Design the fixed internal gear for both planetary stages of a robot joint, which also joins its front and main housings; 1,500 are needed a year. Behind its front face, three 9 mm wide planets run from 3.4 to 12.4 mm and three 5 mm wide ones from 19.7 to 24.7 mm, all with 36 teeth of module 0.5, 20°, shift -0.3, on a 12 mm radius, greased, with up to 313 N at each wide planet's mesh and 22 Nm in total. The front housing enters with a 44.32 mm spigot, 3 mm long, and brings two M3 (135°, 315°) and two M2.5 screws (45°, 225°) and two 2.5 x 8 mm dowels (11.25°, 191.25°), all on a 49 mm circle; the main housing's face, 54 mm across, lies 10.5 mm back, with a 46 mm bore 15 mm deep and eight M2 threads on a 50 mm circle, starting at 22.5°.

The planets' pitch radius is 9 mm and they orbit at 12 mm, so the ring's pitch circle is 42 mm: 84 teeth. Both rows use the same teeth, so one broach cuts the ring through from end to end.

I turn it from tempered 42CrMo4 tube. The internal flanks are hollow and touch the planets over a wide band, so they need no case hardening. The steel also gives the head's screws strong threads, 7 mm deep.

The 54 mm band forms the outer wall, and the 45.97 mm spigot behind it leaves 1.5 mm over the tooth roots. Eight notches, 4 mm wide and 3.7 mm deep, take the 3.8 mm M2 heads below the front face, so the front housing can seat flat. The dowel holes are 4 mm deep with flat floors that stop the dowels. A 1.1 mm chamfer on the front tooth ends helps the planets find their mesh.

The model, in build123d:

```python
"""Ring gear. The notched band, and the fixed ring of both stages.

It is built front face up, with its rear end on z = 0 and its front face at z = 25. RING_Z, HOUSING_Z and BAND_Z are
heights above the rear face of the whole joint."""

from math import acos, cos, pi, radians, sin, tan
from build123d import *

BODY_D = 54
HOUSING_Z = 65.5
BAND_Z = 76
EDGE, LEAD = 0.2, 0.3  # broken edge, lead-in
PRESS = 0.02
SLIP = 0.03
SHOULDER_HOLE_R = 24.5
NOTCH_R = 25
NOTCH_W, NOTCH_DEPTH = 4, 3.7
NOTCH_ANGLES = tuple(22.5 + 45 * k for k in range(8))
PROUD_ANGLES = (315, 135)
SUNK_ANGLES = (225, 45)
DOWEL_ANGLES, DOWEL_D, DOWEL_L = (11.25, 191.25), 2.5, 8
PITCH = {2: 0.4, 2.5: 0.45, 3: 0.5, 42: 0.5}
CLEARANCE = {2: 2.2, 2.5: 2.9, 3: 3.4}
CHIP_ROOM = 3  # pitches of core hole under a blind thread
HEAD_PILOT_D = 44.4
HEAD_PILOT_L = 3
BAND_THREAD = 7
MODULE = 0.5
PRESSURE_ANGLE = 20
SHIFT = 0.3
BACKLASH = 0.015
RING_TEETH = 84
RING_TIP_D, RING_ROOT_D = (MODULE * (RING_TEETH - 2 * SHIFT + k) for k in (-1.6, 2.5))  # stub tips clear the planets' root fillets
RING_Z, RING_PILOT_D = 51, 46
RING_LEAD = 1.1


def polar(r, angle):
    return r * cos(radians(angle)), r * sin(radians(angle))


def spots(r, angles, z=0):
    return [(*polar(r, a), z) for a in angles]


class Turned:
    """A turned shape: its outside and its bore from rear to front, as (diameter, height) or (diameter, height, chamfer).

    It keeps them as (radius, z) with the chamfers cut, and with z = 0 at its lowest face, which stands at self.base."""

    def __init__(self, outside, bore=None):
        self.base, self.length = outside[0][1], outside[-1][1] - outside[0][1]
        bore = bore or [(0, outside[0][1]), (0, outside[-1][1])]
        loop = [(Vector(c[0] / 2, c[1] - self.base), c[2] if len(c) > 2 else 0) for c in outside + bore[::-1]]
        cut = []
        for k, (corner, size) in enumerate(loop):
            beside = (loop[k - 1][0], loop[(k + 1) % len(loop)][0])
            cut.append([corner + (p - corner).normalized() * size for p in beside] if size else [corner])
        self.outside = [(p.X, p.Y) for some in cut[:len(outside)] for p in some]
        self.bore = [(p.X, p.Y) for some in cut[len(outside):] for p in some][::-1]

    def section(self):
        with BuildSketch(Plane.XZ) as half:
            with BuildLine():
                Polyline(*self.outside, *self.bore[::-1], close=True)
            make_face()
        return half.sketch


def flank(teeth, shift, root_d, tip_d, thinner, steps=4):
    """One involute flank from root to tip: (radius, degrees from the tooth's middle)."""
    involute = lambda a: tan(a) - a
    alpha = radians(PRESSURE_ANGLE)
    base_r = MODULE * teeth / 2 * cos(alpha)
    half = (pi / 2 + 2 * shift * tan(alpha) - thinner / MODULE) / teeth + involute(alpha)
    first = max(base_r, root_d / 2)
    radii = [first + (tip_d / 2 - first) * (k / steps) ** 1.5 for k in range(steps + 1)]
    return [(r, (half - involute(acos(min(base_r / r, 1)))) * 180 / pi) for r in radii]


def toothed(teeth, shift, root_d, tip_d, thinner, turn=0, root_fillet=0):
    """A gear's outline, with the middle of a tooth at the angle turn."""
    side, step = flank(teeth, shift, root_d, tip_d, thinner), 360 / teeth
    (first_r, foot), (tip_r, top), root_r = side[0], side[-1], root_d / 2
    toe = foot + root_fillet / root_r * 180 / pi
    with BuildLine(mode=Mode.PRIVATE) as tooth:
        for way in (-1, 1):
            Spline(*[polar(r, way * a) for r, a in side])
            if root_fillet:
                ThreePointArc(polar(root_r, way * toe), polar((2 * root_r + first_r) / 3, way * (3 * foot + toe) / 4), polar(first_r, way * foot))
            elif first_r > root_r:
                Line(polar(root_r, way * foot), polar(first_r, way * foot))
        ThreePointArc(polar(tip_r, -top), polar(tip_r, 0), polar(tip_r, top))
        ThreePointArc(polar(root_r, toe), polar(root_r, step / 2), polar(root_r, step - toe))
    with BuildSketch() as outline:
        make_face([edge.rotate(Axis.Z, turn + k * step) for k in range(teeth) for edge in tooth.edges()])
    return outline.sketch


RING_FORM = (RING_TEETH, -SHIFT, RING_TIP_D, RING_ROOT_D, -BACKLASH, 180 / RING_TEETH)


def blind_thread(size, depth):
    """Section of a tapped blind hole and its core hole, from z = 0 down."""
    core, deep = (size - PITCH[size]) / 2, depth + CHIP_ROOM * PITCH[size]
    with BuildSketch(Plane.XZ) as half:
        Polygon((0, 0), (0, -deep), (core, -deep), (core, -depth), (size / 2, -depth), (size / 2, 0), align=None)
    return half.sketch


def tapped(size, depth):
    with BuildPart(mode=Mode.PRIVATE) as hole:
        revolve(blind_thread(size, depth), Axis.Z)
    return hole.part


RING = Turned(
    [(RING_PILOT_D - SLIP, RING_Z, LEAD), (RING_PILOT_D - SLIP, HOUSING_Z), (BODY_D, HOUSING_Z, EDGE), (BODY_D, BAND_Z, EDGE)],
    [(RING_TIP_D, RING_Z), (RING_TIP_D, BAND_Z - HEAD_PILOT_L - EDGE, RING_LEAD), (HEAD_PILOT_D, BAND_Z - HEAD_PILOT_L - EDGE), (HEAD_PILOT_D, BAND_Z, LEAD)])

with BuildPart() as ring:
    revolve(RING.section(), Axis.Z)
    with BuildSketch(Plane.XY.offset(RING.length)):
        for angle in NOTCH_ANGLES:
            SlotCenterPoint(polar(BODY_D / 2, angle), polar(NOTCH_R, angle), NOTCH_W)
    extrude(amount=-NOTCH_DEPTH, mode=Mode.SUBTRACT)
    with Locations(*spots(NOTCH_R, NOTCH_ANGLES)):
        Hole(CLEARANCE[2] / 2)
    for size, angles in ((3, PROUD_ANGLES), (2.5, SUNK_ANGLES)):
        with Locations(*spots(SHOULDER_HOLE_R, angles, RING.length)):
            add(tapped(size, BAND_THREAD), mode=Mode.SUBTRACT)
    with Locations(*spots(SHOULDER_HOLE_R, DOWEL_ANGLES, RING.length)):
        Hole((DOWEL_D - PRESS) / 2, DOWEL_L / 2)  # the dowels stop on the flat floor
    extrude(toothed(*RING_FORM), RING.length, dir=(0, 0, 1), mode=Mode.SUBTRACT)

result = ring.part
```
